- Holds the inner end of a drone's arm. The arm's spar is a 38 mm aluminium tube, bonded through two of these parts.
- Datum: the tube's axis. A tray lies 22 mm below it and a ring plate 22 mm above.
- Each plate is held by two M3 screws, 17 mm either side of the axis, which reach up to 5 mm into this part.
- On some arms a thin web is bonded against each side, 21 mm from the axis.
- Load: full thrust of 47 N at 800 mm from the aircraft's centre. The closest pair stands at 130 and 162 mm, so the outer part takes 47 x 670 / 32 = 984 N.
- The tube is pushed through both parts in one go, with adhesive on it.
- 2,400 a year, inside a closed body.

The plates and webs fix a block 44 mm high and 42 mm wide, so what I choose is the thickness and the fit. All outlines are flat, so it is laser-cut from 6 mm 6061 plate, with no tooling, then chamfered and tapped.

Six millimetres leaves 1.5 mm of metal either side of an M3 hole. The 984 N falls on two screws: 492 N over 5 mm² is 98 MPa, which suits ordinary M3 screws. The threads are 6 mm deep, more than the screws reach, and end clear of the bore.

The bore is 38.3 mm, which leaves 0.15 mm for adhesive all round. One end has a 0.5 mm chamfer, so the tube enters without scraping its adhesive off. That leaves 2.85 mm of metal above and below the tube and 1.85 mm at the sides.

The model, in CadQuery:

```python
"""Root bracket."""

import cadquery as cq

GLUE_GAP = 0.3
LEAD_IN = 0.5
PITCH = {2: 0.4, 2.5: 0.45, 3: 0.5, 4: 0.7, 6.35: 0.706, 8: 1.25, 12: 1}  # 6.35 is the 1/4-36 of an SMA socket
TUBE_D = 38
BRACKET_BORE = TUBE_D + GLUE_GAP
BRACKET_W, BRACKET_H, BRACKET_T, BRACKET_SCREW, BRACKET_TAP = 42, 44, 6, 17, (6, 7.5)


def tapped(d, thread, depth):
    """A blind tapped hole toward -z, with its drill's point."""
    core = d - PITCH[d]
    return (
        cq.Workplane("XZ")
        .polyline([
            (0, 0),
            (d / 2, 0),
            (d / 2, -thread),
            (core / 2, -thread),
            (core / 2, -depth),
            (0, -depth - 0.3 * core),
        ])
        .close()
        .revolve(360, (0, 0, 0), (0, 1, 0))
    )


bracket = (
    cq.Workplane("YZ")
    .rect(BRACKET_W, BRACKET_H)
    .extrude(BRACKET_T / 2, both=True)
    .edges("|X")
    .fillet(1)
    .faces(">X")
    .workplane()
    .hole(BRACKET_BORE)
    .faces(">X")
    .edges(cq.selectors.RadiusNthSelector(-1))
    .chamfer(LEAD_IN)
)
for y in (-BRACKET_SCREW, BRACKET_SCREW):
    screw = tapped(3, *BRACKET_TAP).translate((0, y, BRACKET_H / 2))
    bracket = bracket.cut(screw).cut(screw.mirror("XY"))

result = bracket
```
